On a pitch marking robot, a horizontal bar behind the paint can needs its outer end held up from the main arch.

- The arch leg is an upright aluminium tube, 32 mm in diameter. Take the point on its axis where the part meets it as the datum.
- The bar is a 20 mm aluminium tube that runs level toward the robot's middle. The outer end of its axis lies 108 mm behind the datum, 146 mm below it and 5 mm toward the middle.
- Both joints are permanent.
- Worst load: 180 N downward at the bar's end, when the robot jolts with a full can.
- It works outdoors and is coated together with the frame, so no liquid may stay inside.
- 400 a year.

The two points lie 182 mm apart, on a line 37 degrees off the vertical. A straight tube joins them, sawn from 25 x 2 mm 6063 so that it welds and ages with its neighbours.

If I ignore all help from the bar, 180 N on a 108 mm lever gives 19.4 N m at the arch. The tube's section modulus is 770 mm³, so that is 25 MPa, and no thicker wall is needed.

The upper end is notched to the arch's 32 mm diameter, so the weld runs round a close joint. The lower end is cut square about 14 mm past the bar's axis. That leaves some 4 mm of tube beyond the bar for the weld. This end is also open during welding and coating, so the tube can vent and drain.

The model, in CadQuery:

```python
"""Strut. The origin is the datum on the arch's axis, and z runs down the tube toward the bar, so the notched upper end has the lowest z."""

import cadquery as cq

TUBE_WALL = 2
ARCH_D = 32
ARCH_X = 18
ARCH_Y = 216
COPE_BACK = 7  # a notched tube is sawn this far from its partner's axis
STRUT_D, STRUT_ROOT, STRUT_TAIL = 25, 400, 14
BAR_X = -90
BAR_Z = 254
BAR_Y = -211
Z = cq.Vector(0, 0, 1)


def local(place, way):
    """A direction of the product in the axes of a piece at that place."""
    return place.toLocalCoords(place.origin + way)


STRUT_HEAD = cq.Vector(ARCH_X, -ARCH_Y, STRUT_ROOT)
STRUT_RUN = cq.Vector(BAR_X, BAR_Y, BAR_Z) - STRUT_HEAD
STRUT_WAY = STRUT_RUN.normalized()
STRUT_PLACE = cq.Plane(origin=STRUT_HEAD, xDir=Z.cross(STRUT_WAY), normal=STRUT_WAY)
STRUT_LINE = (COPE_BACK + 5, round(STRUT_RUN.Length) + STRUT_TAIL)

start, end = STRUT_LINE
tube = (
    cq.Workplane("XY", origin=(0, 0, start))
    .circle(STRUT_D / 2)
    .circle(STRUT_D / 2 - TUBE_WALL)
    .extrude(end - start)
)

axis = local(STRUT_PLACE, Z)
notch = (
    cq.Workplane(cq.Plane(origin=axis * (-3 * STRUT_D), xDir=(1, 0, 0), normal=axis))
    .circle(ARCH_D / 2)
    .extrude(4 * STRUT_D)
)

result = tube.cut(notch)
```
